This gear drives a robot arm's elbow from a motor in the arm's body. It sits on a cross shaft between two bearings. Measure outward from the first bearing's inner ring.
- Shaft 15 mm; its key is 5 mm wide, 2 mm proud, round-ended, from 2 to 22 mm.
- The second inner ring begins at 22 mm. Both rings are 19.2 mm outside, and nothing else spaces them.
- Steel pinion: module 1.25, 20 teeth, axis 62.5 mm away, teeth from 4 to 14 mm.
- First bearing's cap: ends at 2 mm, opening 25 mm. Side plate: begins at 16 mm, opening 28 mm; the second outer ring's raised face begins at 24.5 mm diameter.
- A sensor in the side plate, 36.5 mm from the axis, looks for a 4 x 2 mm magnet 67.5° clockwise from the key, seen from outside.
- Peak torque 36 N m, both ways. 20 a year.

The pinion and the 62.5 mm centre distance call for 80 teeth, 102.5 mm over the tips. At 36 N m the teeth carry 36 / 0.05 = 720 N. Over a 10 mm face that is 720 / (10 x 1.25 x 0.43) = 134 MPa, so hard 7075-T6 serves, at about a third of steel's weight.

The blank is turned, hobbed and broached for the key. Eight 15 mm holes lighten the web, and the magnet's seat lies between two of them.

The gear is also the spacer between the bearings, 22 mm long. Its ends are 23 mm across: they bear on the inner rings, pass the cap's 25 mm opening and stay off the outer ring. Between them the outer hub grows to 26 mm. The toothed rim runs 2 mm clear of cap and side plate.

The key's straight 15 mm press on the hub with 4,800 N / 30 mm² = 160 MPa at peak, which 7075-T6 bears with a good margin.

CAD program (FreeCAD, mm):

```python
"""Elbow gear. z points outward; the brief's zero, the first bearing's inner ring, is at z = 8."""

import math
import FreeCAD as App
import Part
from FreeCAD import Vector

BREAK = 0.5  # lead-in chamfer of turned edges
GLUE_PLAY = 0.1  # round a glued seat
BEARINGS = {  # bore, outside, width, inner ring
    "6001": (12, 28, 8, 17.1), "6902": (15, 28, 7, 19.2)}
ARM_KEY_W = 5
ARM_KEY_PROUD = 2.3
LINK_T = 5
SIDE_X = 107
UPPER_X = 78
CAP_LIP_D = 25
ARM_SHAFT_D = 15
ARM_GEAR_TEETH = 80
ARM_MODULE = 1.25
ARM_GEAR_X = 95
ARM_GEAR_W = 10
GEAR_HOLE_D, GEAR_HOLE_R, GEAR_HOLES = 15, 36.5, 8
GEAR_HOME_ANGLE = 67.5
HOME_MAGNET = (4, 2)


def sin(angle):
    return math.sin(math.radians(angle))


def cos(angle):
    return math.cos(math.radians(angle))


def polar(radius, angle, z=0):
    return Vector(radius * cos(angle), radius * sin(angle), z)


def circle_of(radius, count, z=0, start=0):
    return [polar(radius, start + 360 * k / count, z) for k in range(count)]


def drill(places, diameter, depth):
    return [Part.makeCylinder(diameter / 2, depth, at - Vector(0, 0, depth)) for at in places]


def half_outline(start, outside, bore):
    """The (radius, z) corners of a turned shape, up the outside and down the bore, with its outer corners chamfered."""
    def stairs(steps):
        starts = [start, *(z for _, z in steps)]
        return [(d / 2, z) for (d, end), low in zip(steps, starts) for z in (low, end)]
    sharp = stairs(outside) + stairs(bore)[::-1]
    points = []
    for a, b, c in zip(sharp[-1:] + sharp, sharp, sharp[1:] + sharp[:1]):
        size = min(BREAK, 0.3 * math.dist(a, b), 0.3 * math.dist(b, c))
        if size >= 0.2 and (b[0] - a[0]) * (c[1] - b[1]) > (b[1] - a[1]) * (c[0] - b[0]):
            points += [tuple(v + size * (w - v) / math.dist(b, q) for v, w in zip(b, q)) for q in (a, c)]
        else:
            points.append(b)
    return points


def turn(start, outside, bore, seam=0):
    """Steps as (diameter, z at which the step ends); the seam of the round faces lies at the given angle."""
    points = [polar(r, seam, z) for r, z in half_outline(start, outside, bore)]
    profile = Part.Face(Part.makePolygon(points + points[:1]))
    return profile.revolve(Vector(0, 0, 0), Vector(0, 0, 1), 360)


def tooth_gaps(module, teeth, low_z, high_z, phase=0, backlash=0.1):
    """Between involute teeth of 20 degrees, of which one points along x."""
    pitch = module * teeth / 2
    base, root, tip = pitch * cos(20), pitch - 1.25 * module, pitch + 1.1 * module
    involute = lambda r: math.degrees(math.tan(math.acos(min(base / r, 1))) - math.acos(min(base / r, 1)))
    half = lambda r: 90 / teeth + math.degrees(backlash / 2 / pitch) - involute(pitch) + involute(r)
    low = max(base, root + 0.35 * module)
    flank = [polar(root, half(low) - math.degrees(0.2 * module / root), low_z),
             *(polar(r, half(r), low_z) for r in (low, (low + tip) / 2, tip))]
    other = [Vector(p.x, -p.y, p.z) for p in flank]
    point = Vector(tip + module, 0, low_z)
    outline = Part.Wire([
        Part.LineSegment(flank[1], flank[0]).toShape(),
        Part.LineSegment(flank[0], other[0]).toShape(),
        Part.LineSegment(other[0], other[1]).toShape(),
        Part.Arc(*other[1:]).toShape(),
        Part.LineSegment(other[3], point).toShape(),
        Part.LineSegment(point, flank[3]).toShape(),
        Part.Arc(*flank[:0:-1]).toShape(),
    ])
    gap = Part.Face(outline).extrude(Vector(0, 0, high_z - low_z))
    return [gap.rotated(Vector(0, 0, 0), Vector(0, 0, 1), phase + (180 + 360 * k) / teeth) for k in range(teeth)]


def keyway(bore, low, high, width, proud):
    """In a hub, toward x."""
    return Part.makeBox(bore / 2 + proud, width, high - low, Vector(0, -width / 2, low))


ARM_GEAR_D = ARM_MODULE * (ARM_GEAR_TEETH + 2)


def magnet_seat(at):
    return drill([at], HOME_MAGNET[0] + GLUE_PLAY, HOME_MAGNET[1])


BEARING_W = BEARINGS["6001"][2]  # the caps take a 6001 at the wrist, and a 6902 of the same outside at shoulder and elbow
BEARING_IN = BEARING_W - BEARINGS["6902"][2]
GEAR_HUB = ARM_GEAR_X - UPPER_X - LINK_T
GEAR_FACE = GEAR_HUB + ARM_GEAR_W
GEAR_END = SIDE_X - UPPER_X + BEARING_IN


def gear_magnet(side):
    return polar(GEAR_HOLE_R, -side * GEAR_HOME_ANGLE, GEAR_FACE)


def gear_blank(start, outside, bore, side):
    blank = turn(start, outside, bore, 180 / ARM_GEAR_TEETH)  # seam in a tooth gap
    holes = drill(circle_of(GEAR_HOLE_R, GEAR_HOLES, GEAR_FACE), GEAR_HOLE_D, ARM_GEAR_W)
    return blank.cut(holes + magnet_seat(gear_magnet(side)))


def make_elbow_gear():
    outside = [(CAP_LIP_D - 2, GEAR_HUB), (ARM_GEAR_D, GEAR_FACE), (26, GEAR_END - 2), (CAP_LIP_D - 2, GEAR_END)]
    gear = gear_blank(BEARING_W, outside, [(ARM_SHAFT_D, GEAR_END)], 1)
    gear = gear.cut(keyway(ARM_SHAFT_D, BEARING_W, GEAR_END, ARM_KEY_W, ARM_KEY_PROUD))
    return gear.cut(tooth_gaps(ARM_MODULE, ARM_GEAR_TEETH, GEAR_HUB, GEAR_FACE))


result = make_elbow_gear()
Part.show(result)
```
